Needed: 8,000 a year of the fixed part that carries the stator and bearings of a tiny outrunner motor. Heights count up from its mounting face.
- Mounting: three M1.4 x 3 screws from below through a 1.2 mm pad, on a 6.6 mm circle; pad 9.6 mm across.
- Two ball bearings, 1.5 x 4 x 1.2 mm, at heights 0 to 1.2 and 4.3 to 5.5.
- Stator core: bore 4.84 mm, 10 mm outside, 2.16 mm high, underside at 2.75, bonded on. Its coils hang down to 2.2.
- The rotor's magnets pass the core with a 0.15 mm gap.
- Three leads of 0.8 mm, side by side at 0.9 mm pitch, leave outward with their axes at 0.9, midway between two screws.
- Loads: 0.6 N of thrust along the axis, 3.6 mN·m peak torque, rotor at 55,000 rpm.
- Indoor air, frequent crashes.

A 0.15 mm air gap leaves little room for bearings out of line, so the tube and both bearing seats are turned in one chucking, the far seat with a back-boring tool through the bore. The seats are 3.99 mm, a 0.01 mm press on the bearings, and the 3.3 mm bore between them leaves a shoulder for each outer ring.

The tube is 4.8 mm outside, which leaves only 0.4 mm of wall at the upper seat. That thin wall, and M1.4 threads with just 1.8 mm of depth, call for strong 7075-T6 aluminium. A step to 5.1 mm sets the core's height at 2.75.

The foot is 9.2 mm across and 1.8 mm thick, so it stays 0.4 mm below the coils. Three scallops of 2.5 mm radius are milled between the screw holes. They save weight, and one of them lets the leads, 2.6 mm wide together, out at their low level. The part is anodised with its bore plugged at both ends: a coat 0.01 mm thick grows outward by up to half of that, which would narrow each seat by up to 0.01 mm and double the press on the bearings.

The model, in build123d:

```python
"""Motor base."""

import functools
from build123d import *

ON_BED = (Align.CENTER, Align.CENTER, Align.MIN)
FOOT_PCD = 6.6
FOOT_THREAD = 1.4
FOOT_T, FOOT_D, FOOT_CUT_R, FOOT_CUT_AT = 1.8, 9.2, 2.5, 5.4
TUBE_D, TUBE_STEP_D, TUBE_BORE, TUBE_TOP = 4.8, 5.1, 3.3, 5.5
BEARING_D = 4.0
BEARING_W = 1.2
BEARING_SEAT = BEARING_D - 0.01
STATOR_Z = 2.75
LEAD_ANGLE = 60
LEAD_IN, LEAD_STEP = 0.3, 0.1  # length of a lead-in, and its depth on a thin wall


def turned(profile):
    """A sketch on XZ from the corners (radius, height) of a turned outline."""
    with BuildSketch(Plane.XZ) as sketch:
        Polygon(*profile, align=None)
    return sketch.sketch


@functools.cache
def make_motor_base():
    seat = BEARING_SEAT / 2
    outline = turned([
        (seat, LEAD_IN), (seat + LEAD_IN, 0), (FOOT_D / 2, 0), (FOOT_D / 2, FOOT_T), (TUBE_STEP_D / 2, FOOT_T), (TUBE_STEP_D / 2, STATOR_Z), (TUBE_D / 2, STATOR_Z),
        (TUBE_D / 2, TUBE_TOP - LEAD_IN), (TUBE_D / 2 - LEAD_STEP, TUBE_TOP), (seat + LEAD_STEP, TUBE_TOP), (seat, TUBE_TOP - LEAD_IN), (seat, TUBE_TOP - BEARING_W),
        (TUBE_BORE / 2, TUBE_TOP - BEARING_W), (TUBE_BORE / 2, BEARING_W), (seat, BEARING_W)])
    with BuildPart() as part:
        revolve(outline, Axis.Z)
        with PolarLocations(FOOT_CUT_AT, 3, start_angle=LEAD_ANGLE):
            Cylinder(FOOT_CUT_R, FOOT_T, align=ON_BED, mode=Mode.SUBTRACT)
        with PolarLocations(FOOT_PCD / 2, 3):
            Cylinder(FOOT_THREAD / 2, FOOT_T, align=ON_BED, mode=Mode.SUBTRACT)
    return part.part


result = make_motor_base()
```
